This tube is the rear half of a 30 mm motor spindle's body, 3,000 a year; it holds the stator and lines up the rear bearing with the front ones, in coolant spray, with up to 3 bar of air inside. Measured rearward from its joint face with the front housing, it takes a 24.95 mm stator core from 2.5 to 42.5 mm (bonded, with 19.1 mm end turns reaching 9.5 mm ahead of the joint), a 25.98 mm bearing seat from 53 to 59 mm, and a rear cover with an M27x0.75 thread from 70 to 75 mm and a 27.44 mm sealing spigot from 76.4 to 81.4 mm, all fitted from behind. The front housing offers a 27.5 mm bore 5 mm deep for location and a 26 x 1 O-ring, then an M27x0.75 thread from 6 to 12.5 mm deep in a 14 mm pocket; a 27 mm spanner tightens the joint, and nothing may stand outside 30 mm.

Everything enters from behind, so the bores only widen that way: 23, 25, 26, then the M27 thread and a 27.5 mm sealing mouth. They can all be bored from one end. The step from 23 to 25 mm stops the core.

I turn it from stainless 420, which resists coolant, harden it, and grind the outside, the pilot and the locating bores, because they set the bearings' alignment.

A 12 mm spigot carries the front thread and a 27.49 mm pilot, which has 0.01 mm of play in its bore. The O-ring groove has a 26 mm floor. That leaves 0.75 mm for the 1 mm cord, a squeeze of 25 percent.

Two flats 27 mm apart leave only 1.0 mm over the 25 mm bore. I put them 21.8 mm behind the joint, where the bonded core backs the wall. At 3 bar the hoop stress there is 0.3 x 12.5 / 1.0, about 4 MPa.

The model, in FreeCAD:

```python
"""Motor housing.

It stands on the front end of its spigot, with its axis along z and its rear end up; the joint face is at z = 12.
LENGTH and the names that end in _X are distances behind the face of the spindle's collet nut, where the joint face is at 85.5.
"""

from math import hypot, radians, tan
import FreeCAD as App
import Part
from FreeCAD import Vector

BODY_D, BODY_FLATS, LENGTH = 30, 27, 166.9
SEAM_X = 85.5
MOTOR_FLAT_X = 107.3
FLAT_W, FLAT_FLANK = 3.5, 30
M27, BODY_PITCH = 27, 0.75
BODY_CORE = M27 - BODY_PITCH
RELIEF_W = 1.5
RELIEF_OUT = 25.8
PILOT_BORE, PILOT_D, PILOT_L = 27.5, 27.49, 5
SEAL_D = 26
SEAL_W = 1.5
SEAL_LAND = 1.5
PILOT_MOUTH = [(M27, -PILOT_L - 1), (PILOT_BORE, -PILOT_L - 0.7), (PILOT_BORE, -0.8), (PILOT_BORE + 0.6, 0)]  # with its lead-in
CORE_X = 88
SPIGOT_L, SPIGOT_BORE, STATOR_BORE, SEAT_BORE, SEAT_X, SEAT_FLANGE = 12, 23, 25, 26, 138.5, 6
MOTOR_X = SEAM_X - SPIGOT_L
MOTOR_L, CORE_Z, SEAT_Z, PILOT_Z = LENGTH - MOTOR_X, CORE_X - MOTOR_X, SEAT_X - MOTOR_X, SPIGOT_L - PILOT_L
REAR_THREAD_Z = MOTOR_L - 13
MOTOR_GROOVES = [(RELIEF_OUT, PILOT_Z - RELIEF_W, RELIEF_W), (SEAL_D, PILOT_Z + SEAL_LAND, SEAL_W)]
MOTOR_HOUSING = ([(M27, 0, 0.5), (M27, PILOT_Z), (PILOT_D, PILOT_Z + 0.4), (PILOT_D, SPIGOT_L),
                  (BODY_D, SPIGOT_L, 0.1), (BODY_D, MOTOR_L, 0.3)],
                 [(SPIGOT_BORE, 0, 0.5), (SPIGOT_BORE, CORE_Z), (STATOR_BORE, CORE_Z), (STATOR_BORE, SEAT_Z),
                  (SEAT_BORE, SEAT_Z), (SEAT_BORE, SEAT_Z + SEAT_FLANGE), (BODY_CORE, SEAT_Z + SEAT_FLANGE + 0.5),
                  (BODY_CORE, REAR_THREAD_Z), (M27, REAR_THREAD_Z), *[(d, MOTOR_L + z) for d, z in PILOT_MOUTH]])


def chamfered(section):
    """The outside and the inside of a section, with two points in place of each chamfered corner."""
    outside, inside = section
    loop, corners = outside + inside[::-1], []
    for k, (d, z, *size) in enumerate(loop):
        legs = [(p[0] - d, p[1] - z) for p in (loop[k - 1], loop[(k + 1) % len(loop)])]
        corners.append([(d + c * u / hypot(u / 2, w), z + c * w / hypot(u / 2, w)) for c in size for u, w in legs] or [(d, z)])
    return sum(corners[:len(outside)], []), sum(corners[len(outside):], [])[::-1]


def polygon_face(points):
    """A face in the XZ plane."""
    return Part.Face(Part.makePolygon([Vector(x, 0, z) for x, z in points + points[:1]]))


def half_section(section):
    outside, inside = chamfered(section)
    return polygon_face([(d / 2, z) for d, z in outside + inside[::-1]])


def ring(outside, bore, z, width):
    base = Vector(0, 0, z)
    return Part.makeCylinder(outside / 2, width, base).cut(Part.makeCylinder(bore / 2, width, base))


def groove(d, z, width):
    return ring(2 * BODY_D, d, z, width)


def flats(across, z, width, count=2, flank=0):
    """Spanner flats from z on; the first faces +x."""
    depth = 2
    flare = depth * tan(radians(flank))
    profile = polygon_face([(across / 2, z), (across / 2 + depth, z - flare),
                            (across / 2 + depth, z + width + flare), (across / 2, z + width)])
    notch = profile.translated(Vector(0, -BODY_D / 2, 0)).extrude(Vector(0, BODY_D, 0))
    return [notch.rotated(Vector(0, 0, 0), Vector(0, 0, 1), 360 * k / count) for k in range(count)]


housing = half_section(MOTOR_HOUSING).revolve(Vector(0, 0, 0), Vector(0, 0, 1), 360)
for sizes in MOTOR_GROOVES:
    housing = housing.cut(groove(*sizes))
for notch in flats(BODY_FLATS, MOTOR_FLAT_X - MOTOR_X - FLAT_W / 2, FLAT_W, flank=FLAT_FLANK):
    housing = housing.cut(notch)

result = housing.removeSplitter()
Part.show(result)
```
